One side of the fork that holds a tilting camera pod has to locate the pod sideways and house the tilt sensor; yearly need 12. Datum is the tilt axis at the cheek's inner face, x outward, y aft; the pod turns 3 mm inside that face. Two 30 x 42 x 7 mm angular contact bearings start at x 4 and x 13, behind a 34 x 42 x 3.5 mm lip seal, and a 72 mm encoder ring turns between x 16 and 22. Two 6 mm stop pegs stand 58 mm above and below the axis, their buffers from x 19.5; the tilt drive can press the pod's lever against one, at x 22 to 26, with 45 N m. A slip ring's arm rests at x 26.5, 42 to 50 mm from the axis, 140 degrees up from aft. The fork's bridge meets the inner face at y 129, with M5 threads at z ±22 and ±54, dowels at ±38 and 10.5 mm lead ports at y 147, z ±9. The roll axis lies 139 mm inward, and nothing may pass 190 mm from it. From the side, air pushes with 330 N. Rain must stay out.

The cheek is a shallow tray, 28 mm deep and 164 mm high, open outward so that the sensor, stops and leads can be reached under one cover. Its outer corner lies √(167² + 82²) = 186 mm from the roll axis, inside the limit.

A sideways gust bends the cheek as a whole the most, because this side alone locates the pod: 330 × 129 = 43 N m at the bridge. A floor of 2 mm with 5.5 mm walls carries it as a channel at about 25 MPa. Where the bridge bolts on, the floor is 6 mm thick; four M5 screws clamp it and two dowels fix its place.

The bearing boss is bored from both sides to a 2 mm shoulder, which keeps the pair apart. Ribs tie the stop bosses to it, but they run up and down, and a blow on a peg comes fore and aft. The drive's 45 N m is 45 / 0.058 = 776 N at the peg, 22 mm above a 2 mm floor: 17 N m, which would twist a 5 x 13 mm rib to about 210 MPa, where 6061-T6 yields at about 160 MPa in shear, so a 2 mm floor would bend too. The floor is therefore 6 mm thick for 22 mm fore and aft of each peg, from the bearing boss to the wall; that bears nine times the moment that 2 mm does, and as a strip of 44 x 6 mm it takes the 17 N m in twist at about 35 MPa. A wider strip would leave the cutter too little room beside the boss for the slip ring's arm.

The rim has a ledge for the cover and a foam seal, with eight M3 screws. It is milled from 6061-T6 and painted white.

CAD program (CadQuery, mm):

```python
"""Fork cheek, the right one. x starts at the roll axis, so the inner face, the brief's datum, lies at x = 139; y and z are the brief's."""

import math
import cadquery as cq

TIGHT, SNUG = 0.02, 0.01          # interference on the diameter: of dowels and large bearing rings, of small rings
DOWEL_SLIP = 4.02
FOAM_SET = 1.35
SKIN = 2.5
BUFFER, STOP_DOWEL = (10, 6), (6, 14)       # across, long
FORK_IN, FORK_OUT, FORK_FLOOR, FORK_HALF, FORK_NOSE, FORK_HEEL, FORK_TAIL = 139, 167, 2, 82, -147, 132, 176
FORK_RIM, FORK_WALL, FORK_EDGE = 2.5, 5.5, 2
TILT_STOP_X, TILT_STOP_R = 158.5, 58
STOP_FLOOR = (22, 6)                        # the floor round the stop pegs: fore and aft of them, thick; a cutter still passes the torque arm's boss
COVER_SCREWS = [(-128, 34), (-46, 72), (42, 72), (116, 72)]
BRIDGE_PORT = (147, 9)
TILT_BEARING, TILT_BEARING_X = (30, 42, 7), (143, 152)   # 71806: this pair, in the right cheek, locates the pod
TILT_RING = (72, 58, 155, 161)
TORQUE_ARM = dict(x=165.5, t=3, angle=140, screws=(42, 50))   # it holds the tilt slip ring's body
FORK_BOLT_Y = 129
PITCH = {2.5: 0.45, 3: 0.5, 4: 0.7, 5: 0.8, 6: 1, 8: 1.25}
CLEARANCE = {2.5: 2.9, 3: 3.4, 4: 4.5, 5: 5.5, 6: 6.6, 8: 9}

ARM_ANGLE = math.radians(TORQUE_ARM["angle"])
TORQUE_ARM_SPOTS = [(r * math.cos(ARM_ANGLE), r * math.sin(ARM_ANGLE)) for r in TORQUE_ARM["screws"]]
TILT_STOPS = [(0, s * TILT_STOP_R) for s in (1, -1)]


def side(x):
    return cq.Workplane("YZ", origin=(x, 0, 0))


def outline(x, points):
    """A polygon. A third number at a corner is its radius."""
    spots, turns = [cq.Vector(*p[:2]) for p in points], []
    for k, p in enumerate(spots):
        size = points[k][2] if len(points[k]) > 2 else 0
        if not size:
            turns.append((p, None, p))
            continue
        a, b = (spots[k - 1] - p).normalized(), (spots[(k + 1) % len(spots)] - p).normalized()
        half = a.getAngle(b) / 2
        back = size / math.tan(half)
        turns.append((p + a * back, p + (a + b).normalized() * (size / math.sin(half) - size), p + b * back))
    last = turns[0][2]
    path = side(x).moveTo(last.x, last.y)
    for start, middle, end in turns[1:] + turns[:1]:
        if (start - last).Length > 1e-6:
            path = path.lineTo(start.x, start.y)
        if middle is not None:
            path = path.threePointArc((middle.x, middle.y), (end.x, end.y))
        last = end
    return path.close()


def slot(x, a, b, width):
    angle = math.degrees(math.atan2(b[1] - a[1], b[0] - a[0]))
    return side(x).pushPoints([((a[0] + b[0]) / 2, (a[1] + b[1]) / 2)]).slot2D(math.dist(a, b) + width, width, angle)


def reachable(room, r, depth):
    """What a cutter of that radius reaches of a pocket's outline."""
    wire = room.faces("<X").val().outerWire().offset2D(-r)[0].offset2D(r)[0]
    return cq.Workplane(obj=cq.Solid.extrudeLinear(wire, [], cq.Vector(depth, 0, 0)))


def bores(x, spots, d, depth):
    """Holes from x inwards, or outwards if the depth is negative."""
    return side(x).pushPoints(spots).circle(d / 2).extrude(-depth)


def tapped(x, spots, d, length, grip):
    """Tapped holes for screws whose heads bear at x; grip reaches to the tapped piece."""
    mouth = x + 0.5 - grip
    deep = math.ceil(length - grip + 1.5 * PITCH[d]) + 0.5
    return bores(mouth, spots, d, deep).union(bores(mouth, spots, round(d - PITCH[d], 2), deep + 2 * PITCH[d]))


def cheek_outline(inset):
    half, heel = FORK_HALF - inset, max(16 - inset, 9)
    slant = math.atan2(FORK_TAIL - FORK_HEEL, FORK_HALF)
    tail = FORK_TAIL - inset / math.cos(slant)
    upper = [(tail - half * math.tan(slant), half, heel), (FORK_NOSE + inset, half, half)]
    return [(tail, 0, 150 * half / FORK_HALF * (1 - inset / 200))] + upper + [(y, -z, r) for y, z, r in upper[::-1]]


def cheek():
    """What both cheeks share: the tray, the cover's seat and the joint with the bridge."""
    floor, ledge, spots = FORK_IN + FORK_FLOOR, FORK_OUT - SKIN, [(y, s * z) for y, z in COVER_SCREWS for s in (1, -1)]
    body = outline(FORK_IN, cheek_outline(0)).extrude(FORK_OUT - FORK_IN).faces(">X").edges().fillet(FORK_EDGE)
    body = body.cut(outline(FORK_OUT, cheek_outline(FORK_RIM)).extrude(-SKIN))

    # the cover sits on the screw pads, its gasket round them
    gasket = outline(ledge, cheek_outline(FORK_RIM)).extrude(-FOAM_SET).cut(bores(ledge, spots, 6, FOAM_SET))
    body = body.cut(gasket)

    room = outline(floor, cheek_outline(FORK_WALL)).extrude(6)
    for y, z in spots:
        room = room.cut(slot(floor, (y, z), (y - 8 * (y < -100), z * 1.1), 9).extrude(6))
    body = body.cut(reachable(room, 3.2, ledge - FORK_IN - 6).translate((6 - FORK_FLOOR, 0, 0)))
    tail = side(floor).center((120 + FORK_TAIL) / 2, 0).rect(FORK_TAIL - 120, 2 * FORK_HALF).extrude(6)
    body = body.cut(reachable(room.cut(tail), 3.3, 6))

    body = body.cut(bores(FORK_IN, [(BRIDGE_PORT[0], s * BRIDGE_PORT[1]) for s in (1, -1)], 10.5, -6))
    body = body.cut(bores(FORK_IN, [(FORK_BOLT_Y, s * 38) for s in (1, -1)], DOWEL_SLIP, -7))
    body = body.cut(bores(FORK_IN + 6.5, [(FORK_BOLT_Y, z) for z in (-54, -22, 22, 54)], CLEARANCE[5], 7))
    return body.cut(tapped(FORK_OUT - 0.3, spots, 3, 8, SKIN - 0.3))


floor, seat, (inner, outer), wide = FORK_IN + FORK_FLOOR, TILT_BEARING[1] - SNUG, TILT_BEARING_X, TILT_BEARING[2]
reach, thick = STOP_FLOOR
wall = FORK_HALF - FORK_WALL

# the pegs are struck fore and aft: there the floor stays thick from wall to wall
half = [(reach, wall, 3.3), (reach + 8, wall), (reach + 8, wall + 2), (-reach - 8, wall + 2), (-reach - 8, wall), (-reach, wall, 3.3)]
part = cheek().union(outline(floor, half + [(-y, -z, *r) for y, z, *r in half]).extrude(thick - FORK_FLOOR))

# the stop buffers' bosses are tied to the bearing's
high = TILT_RING[2] - 1 - floor
bosses = (
    side(floor).circle(TILT_BEARING[1] / 2 + 4).extrude(high)
    .union(side(floor).rect(5, 2 * TILT_STOP_R).extrude(high))
    .union(side(floor).pushPoints(TILT_STOPS).circle(13 / 2).extrude(high))
    .edges("|X").filter(lambda e: abs(e.Center().y) < 3)
    .fillet(3.2)
)
part = part.union(bosses)
part = part.union(side(floor).pushPoints(TILT_STOPS).circle(13 / 2).extrude(TILT_STOP_X - floor))
part = part.union(slot(floor, *TORQUE_ARM_SPOTS, 7).extrude(TORQUE_ARM["x"] - floor))
part = part.union(side(floor).circle(TILT_BEARING[1] / 2 + 4).extrude(outer + wide - floor))

part = part.cut(bores(TILT_STOP_X, TILT_STOPS, STOP_DOWEL[0] - TIGHT, STOP_DOWEL[1] - BUFFER[1] + 2))

# both bearing seats, with lead-in chamfers, and the shoulder between them
shoulder = (TILT_BEARING[1] - 3) / 2
bearing_bore = (
    cq.Workplane("XY")
    .polyline([
        (FORK_IN, 0), (FORK_IN, seat / 2 + 0.5), (FORK_IN + 0.5, seat / 2), (inner + wide, seat / 2),
        (inner + wide, shoulder), (outer, shoulder),
        (outer, seat / 2), (outer + wide - 0.5, seat / 2), (outer + wide, seat / 2 + 0.5), (outer + wide, 0),
    ])
    .close()
    .revolve(360, (0, 0, 0), (1, 0, 0))
)
part = part.cut(bearing_bore)
part = part.cut(tapped(TORQUE_ARM["x"] + TORQUE_ARM["t"], TORQUE_ARM_SPOTS, 3, 8, TORQUE_ARM["t"]))

result = part
```
